Design the front closure of a water atomiser. It keeps a mesh disc squeezed in its seat, and gets mist and drips out of the robot, not into it.

Origin: centre of the disc; the jet points out and 20° down. Down means toward the glass; in use the glass stands upright, and the robot turns to any heading on it. The disc sits in an ABS cup of 21 mm, bore 18.3 mm, whose rim is 1.6 mm in front. The silicone round the disc is 11 mm in bore; press it back to 1.6 mm in front of the origin over the disc, which is 16 mm across, and to 1.2 mm outside it. Two thin leads leave the disc's front toward the right, seen along the jet.

At the floor, the robot's wall stands from 16.5 to 19 mm ahead of the disc, measured level; it leans in by 1° as it rises. Its port is about 11 mm wide and spans 2.8 to 10.9 mm below the disc's centre. The wall is lowered over your part from above. The floor inside is 10.9 mm below the disc's centre. We need 60,000 a year, two in each robot.

The closure is a ring with a duct in front, moulded in ABS so that it welds to the cup; screws would not fit round a 21 mm rim.

A tongue 18 mm across centres the ring in the cup's bore. It goes in 0.4 mm, to 1.2 mm in front of the disc's centre, and squeezes the silicone outside the disc when the weld closes; the ring's flat face, at 1.6 mm, squeezes it over the disc. The weld is ultrasonic, and a ridge on the ring's face, outside the tongue, starts it: a flat face would melt late and unevenly. The ridge is 0.3 mm high and 0.6 mm wide, and melts away as the weld closes. The tongue is only 0.1 mm in the bore when the ridge touches, so the welding fixture must keep the ring centred until it is down. A bore of 11 mm matches the silicone's, so nothing touches the mesh.

The duct is 6.5 x 8.4 mm inside with 1 mm walls and follows the jet. Its roof ends 0.2 mm before the wall. Floor and sides go on through the port, to 0.7 to 0.8 mm short of the outer face. This misses a need: when the jet points down the pane, its tilt of 20° makes drips fall on the roof and run to its end, where they can creep through the gap into the robot. The roof should go on through the port as the floor and sides do, but the port in the brief is too low for it: the roof's top is 1.6 mm below the disc's centre at the wall, so it would stand 1.2 mm into the wall above the port, and the wall couldn't be lowered over it. A roof 1 mm thick that passed under the port's top with the sides would lie only 1.4 mm above the jet's axis there, instead of 3 mm, and catch mist that should get out. So we ask the lead engineer for a port whose top is 2 mm higher, 0.8 mm below the disc's centre, and which is 0.2 mm wider, since it narrows upward. The roof can then go on through it; until then the need is missed. At other headings drips can lie in the duct or run back to the mesh, where the weld and the sealant close the way into the robot. The underside slopes with the duct, down to 0.1 mm over the floor; the level cut there takes nothing off.

A slot 2.2 mm wide on the right passes the leads and is closed with a drop of sealant. The core reaches through the duct, so no slide is needed.

CAD program (CadQuery, mm):

```python
"""Atomiser retainer. Its tongue centres it for the weld, and squeezes the silicone together with the face inside it. Its duct leads mist and drips out through the port in the robot's wall.

The origin is the disc's centre; z runs along the jet, y to the right, and x upward, square to the jet.
JET is the disc's place in the robot, where x is measured from the robot's middle and z from the glass."""

import cadquery as cq

DRAFT = 1
SIDE = 240
WALL = 2.5
FLOOR_Z = 13.5
JET_X = 101
JET_Z = 24.4
JET_TILT = 20
SEAT_D = 18.4
SEAT_BORE = 11
SEAT_T = 1.6
HOLDER_D = 21
DUCT = (-3.2, 3.3)
DUCT_W = 8.4
DUCT_WALL = 1
DUCT_FROM = 4.2
JET = (
    cq.Location((JET_X, 0, JET_Z))
    * cq.Location((0, 0, 0), (0, 1, 0), 90 + JET_TILT)
    * cq.Location((0, 0, 0), (0, 0, 1), 180)
)


def within(limits, by):
    return limits[0] + by, limits[1] - by


def slab(xs, ys, z0, z1):
    """A rectangular feature that has these limits at z0 and narrows toward z1."""
    return (
        cq.Workplane("XY", origin=(sum(xs) / 2, sum(ys) / 2, z0))
        .rect(xs[1] - xs[0], ys[1] - ys[0])
        .extrude(z1 - z0, taper=DRAFT)
    )


def room(x):
    """The space above the robot's floor, out to x, as seen from the disc."""
    size = 100
    space = (
        cq.Workplane("XY")
        .box(size, size, size, centered=(False, True, False))
        .translate((x - size, 0, FLOOR_Z + 0.1))
    )
    return cq.Workplane(obj=space.val().moved(JET.inverse))


r, tongue, bore, mouth = HOLDER_D / 2 - 0.1, SEAT_D / 2 - 0.1, SEAT_BORE / 2, 24
ridge = (tongue + r) / 2  # it starts the weld, and melts away
plate, roof, sides = SEAT_T + 1.2, DUCT_FROM - DUCT_WALL, (-DUCT_W / 2, DUCT_W / 2)
outside = within(DUCT, -DUCT_WALL), within(sides, -DUCT_WALL)

# floor and sides go on through the port
spout = slab((outside[0][0], DUCT[1] - 0.7), outside[1], DUCT_FROM, mouth).intersect(room(SIDE / 2 - 0.8))

# its roof ends before the wall, which is lowered past it
duct = slab(*outside, DUCT_FROM, mouth).intersect(room(SIDE / 2 - WALL - 0.4)).union(spout)

retainer = (
    cq.Workplane("XZ")
    .polyline([
        (0, SEAT_T), (tongue - 1.1, SEAT_T), (tongue - 1, SEAT_T - 0.4), (tongue - 0.1, SEAT_T - 0.4), (tongue, SEAT_T),
        (ridge - 0.3, SEAT_T), (ridge, SEAT_T - 0.3), (ridge + 0.3, SEAT_T), (r, SEAT_T), (r, plate),
        (bore + 2, plate), (bore + 1.8, DUCT_FROM), (0, DUCT_FROM),
    ])
    .close()
    .revolve(360, (0, 0, 0), (0, 1, 0))
    .union(slab((-2.2, 2.2), (0, r - 0.4), plate, DUCT_FROM))
    .union(duct)
    .cut(cq.Workplane("XY", origin=(0, 0, SEAT_T)).circle(bore).extrude(roof - SEAT_T, taper=DRAFT))
    .cut(slab((-1.1, 1.1), (0, r + 1), 0, roof))  # the disc's leads pass here, in a drop of sealant
    .cut(slab(DUCT, sides, SEAT_T, mouth))
)

result = retainer
```
